A slide-in drone battery needs the lower half of its case, flame-retardant to V-0 and closed for good by a lid 19.5 mm above its underside. From the middle of the front wall's rim, dropped to the level of the underside, with y rearward, it holds two stacked pouch cells of 30 x 58 x 8 mm, their long edges rounded to 1.5 mm, from y = 10.6, which need room to swell, and an upright circuit board 28 mm wide and 1 mm thick at y = 7.3 whose two 9.2 x 5.4 mm sockets face forward at x = -7.5 and 7, z = 16.6. The bay is 34.4 mm wide, closing in to 33.6 mm between guides 8.8 mm high ahead of y = 9, with its lower corners filled so that the pack enters one way up only; behind y = 55 there is room for a tail 45.8 mm wide, and a spring tongue in the bay's floor offers a 7.2 mm wide window whose rear edge, at y = 34.7, must hold 30 N.

V-0 and a lid that stays shut point to flame-retardant ABS, moulded and then welded to its lid. Walls are 1 mm, so the grade must reach V-0 at that thickness. A flat rim would give an ultrasonic weld no place to start melting, so an energy director runs along the middle of it: a ridge 0.3 mm high and 0.4 mm wide at its foot, broken only by the notches for the sockets. The lid is flat where it meets the ridge. Spread over the 1 mm wall, the melted ridge is a film of 0.06 mm, so the lid still closes within 0.1 mm of its height.

The case is 33.8 mm wide at the rim, 0.3 mm clear on each side. At the top of the front guides its draft has narrowed it to 33.4 mm, 0.1 mm clear on each side. Its lower edges are bevelled 2 mm to match the filled corners, so an inverted pack will not enter. Inside it is 18.5 mm deep; two cells take 16, which leaves 2.5 mm for foam and swelling.

Under the floor a barb 6 mm wide and 1 mm deep has a long ramp toward the front and a steep rear face. Sliding in presses the tongue down, and the steep face then holds: 30 N on 6 mm² is 5 MPa. Two pairs of ribs grip the board's lower corners, and two more stand behind the cells, 0.4 mm clear at their tips and 0.26 mm at the floor. Notches in the front wall run up to the rim, so the sockets go in from above and the mould needs no slide. At the foot the notches are 9.5 mm wide, 0.15 mm clear on each side of a socket. A close fit of 0.03 mm would not do: soldering and moulding vary by more, and a board that jams there holds the lid open.

The model, in CadQuery:

```python
"""Battery tray. The brief's datum lies at y = -11, z = -11.8 here."""

import math
import cadquery as cq

WALL = 1.2
DRAFT, SHUT_OFF = 1, 3.5  # degrees: on the walls; on the sides of the notches, where the mould's halves shut on each other
SPLIT_Z = 7.7
BELLY_Z = -13
TAIL_Y, TAIL_HALF, TAIL_GAP = 44, 22.4, 0.5
REAR_DECK_HALF = [(19.5, -5.5, 2), (23, 1, 8), (TAIL_HALF, TAIL_Y + 1, 8), (20.8, 58, 4), (9, 60.8, 25)]
PACK_FRONT = -11
PACK_HALF = 16.9
PACK_WALL = 1
PACK_Z = BELLY_Z + WALL
PACK_KEY = 2
WELD_RIDGE = 0.3  # height of the energy director above the rim
CELL = (30, 58, 8)
CELL_Y = 28.6
PACK_BOARD_Y, PACK_BOARD_HALF, PLUG_X, PLUG_Z, USB_X, PORT_HALF = -3.7, 14, -7.5, 4.8, 7, (4.6, 2.7)
BARB_Y, BARB_HALF, BARB = 23.5, 3, 1  # on the closed floor of the tray


def slope(degrees):
    return math.tan(math.radians(degrees))


def across(half):
    """A symmetric outline from its corners on the +x side."""
    return [*half, *[(-c[0], *c[1:]) for c in half[::-1]]]


def outline(corners, inset=0, z=0):
    """A closed wire through counter-clockwise corners (x, y, radius), moved inward by the inset."""
    count = len(corners)
    points = [cq.Vector(c[0], c[1], z) for c in corners]
    ways = [(points[(i + 1) % count] - points[i]).normalized() for i in range(count)]
    bends = []
    for i, corner in enumerate(corners):
        a, b = ways[i - 1], ways[i]
        tip = points[i] + (b - a) * (inset / a.cross(b).z)
        radius = corner[2] - inset if len(corner) > 2 else 0
        half = math.acos(a.dot(b)) / 2
        run = radius * math.tan(half)
        middle = tip + (b - a).normalized() * (radius * (1 / math.cos(half) - 1))
        bends.append((tip - a * run, middle, tip + b * run, radius))
    edges = []
    for (start, middle, end, radius), following in zip(bends, bends[1:] + bends[:1]):
        if radius:
            edges.append(cq.Edge.makeThreePointArc(start, middle, end))
        if (following[0] - end).Length > 1e-5:
            edges.append(cq.Edge.makeLine(end, following[0]))
    return cq.Wire.assembleEdges(edges)


def tier(corners, levels):
    """A solid through an outline at several levels (height, inset)."""
    return cq.Workplane(obj=cq.Solid.makeLoft([outline(corners, inset, z) for z, inset in levels], True))


def prism(corners, z0, z1, inset=0, draft=DRAFT):
    """An outline drawn from z0 to z1; it narrows on the way by the draft."""
    return tier(corners, [(z0, inset), (z1, inset + abs(z1 - z0) * slope(draft))])


def block(x0, x1, y0, y1, z0, z1, draft=DRAFT):
    """A rib, pad or pocket of those sizes at z0, narrowing toward z1."""
    width, depth = abs(x1 - x0), abs(y1 - y0)
    inset = abs(z1 - z0) * slope(draft)
    return (
        cq.Workplane("XY", origin=((x0 + x1) / 2, (y0 + y1) / 2, z0))
        .rect(width, depth)
        .workplane(offset=z1 - z0)
        .rect(width - 2 * inset, depth - 2 * inset)
        .loft(ruled=True)
    )


def pack_plan():
    rear = TAIL_Y + TAIL_GAP
    return across([(PACK_HALF, PACK_FRONT, 3.2), (PACK_HALF, rear), (TAIL_HALF, rear), *REAR_DECK_HALF[3:]])


def tray_body(wall=0):
    """The tray with the lower edges of its front and sides bevelled; with a wall, the room inside it."""
    return (
        prism(pack_plan(), SPLIT_Z + wall, PACK_Z + wall, inset=wall * (1 - slope(DRAFT)))
        .faces("<Z")
        .edges()
        .filter(lambda edge: edge.Center().y < TAIL_Y - 1)
        .chamfer(PACK_KEY - wall * (2 - math.sqrt(2)))
    )


def battery_tray_shape():
    """The tray from outside, with the barb that the tongue in the bay's floor catches."""
    barb = [(BARB_Y - 6, PACK_Z + 0.3), (BARB_Y - 6, PACK_Z), (BARB_Y - 1.5, PACK_Z - BARB), (BARB_Y - 0.03, PACK_Z - BARB), (BARB_Y, PACK_Z + 0.3)]
    return tray_body().union(cq.Workplane("YZ").polyline(barb).close().extrude(BARB_HALF, both=True))


def weld_ridge():
    """The energy director along the middle of the rim, pointed at 60 degrees; it melts as the lid is welded on."""
    tip = SPLIT_Z + WELD_RIDGE
    outer, inner = [tier(pack_plan(), [(z, PACK_WALL / 2 + way * (0.02 + (tip - z) * slope(30))) for z in (SPLIT_Z - 0.1, tip)]) for way in (-1, 1)]
    return outer.cut(inner)


def pack_windows():
    """The notches in the tray's front wall, for the board's two sockets."""
    half_x, half_z = PORT_HALF
    return [block(x - half_x - 0.15, x + half_x + 0.15, PACK_FRONT - 1, PACK_FRONT + 2, PLUG_Z - half_z - 0.1, SPLIT_Z + 1, -SHUT_OFF) for x in (PLUG_X, USB_X)]


def board_jaws(x0, x1, tip, root):
    """Two ribs, one on each face of the pack board."""
    half = 0.52 + abs(tip - root) * slope(0.6)
    return [block(x0, x1, PACK_BOARD_Y + side * half, PACK_BOARD_Y + side * (half + 1), tip, root, -0.6) for side in (1, -1)]


floor = PACK_Z + PACK_WALL
tray = battery_tray_shape().cut(tray_body(PACK_WALL))

# ribs on both sides of the pack board and behind the cells
ribs = block(9, 9.9, CELL_Y + CELL[1] / 2 + 0.4, 59.8, 3, floor - 0.4, -0.6)
for jaw in board_jaws(PACK_BOARD_HALF - 2, PACK_HALF - 0.8, -4, floor - 0.4):
    ribs = ribs.union(jaw)
ribs = ribs.intersect(tray_body(PACK_WALL / 2))
tray = tray.union(ribs).union(ribs.mirror("YZ"))

tray = tray.union(weld_ridge())
for window in pack_windows():
    tray = tray.cut(window)

result = tray
```
